Each stator tooth in our servo motor needs a cap at both ends to keep the coil off the iron and hold it in shape: 240,000 a year. Take the stack's end face as z = 0 and measure radii from the motor's axis.

The tooth is 10.5 mm wide. Slot liners 0.25 mm thick lie along both its sides and stand 2.2 mm out of the stack. On the tooth's centreline at radius 56 there is a 3 mm hole for locating. The coil, 1.12 mm wire wound under tension, lies between radii 40 and 52 and builds up 4.2 mm at the inner end and 7.4 mm at the outer. At one end of the stack a ring-shaped circuit board rests across the caps at z = 11.5. Neighbouring teeth follow every 30°, and the winding needle passes between them. Stay between radii 37 and 59, where the housing begins, and above z = 7 within 58. At the board's end the tip of an M4 screw stands in from the housing beside one tooth: beyond radius 57 it comes within 3.3 mm of the tooth's centreline, from z = 0.5 to 4.5. The winding reaches 120 °C.

PA6-GF30 in V0 grade insulates, stands the winding's heat and moulds cheaply at this number.

A plinth 10.3 mm wide and 2.3 mm high fits between the liners' ends. Above it the saddle widens to 11 mm and covers them, so the wire never meets a bare edge. The saddle's top is at 3.5 mm and its long edges have a 1.1 mm radius, about one wire diameter.

Two cheeks, 1.6 mm thick, hold the coil at radii 40 and 52. The coil's highest point is 3.5 + 7.4 = 10.9 mm, so cheeks 11.5 mm high keep it clear of the board that rests on them. They are 17 and 22 mm wide, which leaves 3.7 and 5.9 mm to the neighbours for the needle.

A 2.8 mm peg, 3 mm long and chamfered, locates the cap. A pocket underneath thins the saddle to 2 mm, close to the cheeks' thickness.

CAD program (CadQuery, mm):

```python
"""Tooth insulator. Caps one end of the tooth that lies along +x: a plinth between the liners' ends, a saddle for the coil
between two cheeks, and a peg that locates it in the yoke."""

import cadquery as cq

TOOTH_W = 10.5
PEG_D, PEG_L, PEG_R = 3, 3, 56
LINER_T = 0.25
PLINTH_H, SADDLE_H, SADDLE_R, CHEEK_T, CHEEK_H, CHEEK_W, FOOT_W, INSULATOR_PLAY = 2.3, 3.5, 1.1, 1.6, 11.5, (17, 22), 6, 0.1
COIL_IN = 40
COIL_OUT = 52

middle, span = (COIL_IN + COIL_OUT) / 2, COIL_OUT - COIL_IN

insulator = (
    cq.Workplane("XY", origin=(middle, 0, PLINTH_H))
    .box(span + CHEEK_T, TOOTH_W + 2 * LINER_T, SADDLE_H - PLINTH_H, centered=(True, True, False))
    .edges("|X and >Z")
    .fillet(SADDLE_R)
)

for r, width in zip((COIL_IN - CHEEK_T / 2, COIL_OUT + CHEEK_T / 2), CHEEK_W):
    cheek = (
        cq.Workplane("XY", origin=(r, 0, PLINTH_H))
        .placeSketch(cq.Sketch().rect(CHEEK_T, width).vertices().fillet(0.5))
        .extrude(CHEEK_H - PLINTH_H, taper=1)
    )
    insulator = insulator.union(cheek)

plinth_outline = (
    cq.Sketch()
    .push([(middle, 0)])
    .rect(span + 2 * CHEEK_T, TOOTH_W - 2 * INSULATOR_PLAY)
    .reset()
    .vertices()
    .fillet(0.5)
    .reset()
    .push([(PEG_R - 0.5, 0)])
    .rect(5.5, FOOT_W)
    .reset()
    .clean()
    .vertices(">X")
    .fillet(0.8)
    .reset()
)
plinth = (
    cq.Workplane("XY", origin=(0, 0, PLINTH_H))
    .placeSketch(plinth_outline)
    .extrude(-PLINTH_H, taper=1)
)
insulator = insulator.union(plinth)

pocket = (
    cq.Workplane("XY", origin=(middle, 0, 0))
    .placeSketch(cq.Sketch().rect(span - 1, TOOTH_W - 2 * CHEEK_T - 0.5).vertices().fillet(1))
    .extrude(SADDLE_H - 2, taper=3)
)
insulator = insulator.cut(pocket)

peg = cq.Workplane("XY", origin=(PEG_R, 0, 0)).circle(PEG_D / 2 - INSULATOR_PLAY).extrude(-PEG_L)
insulator = insulator.union(peg).faces("<Z").edges().chamfer(0.4)

result = insulator
```
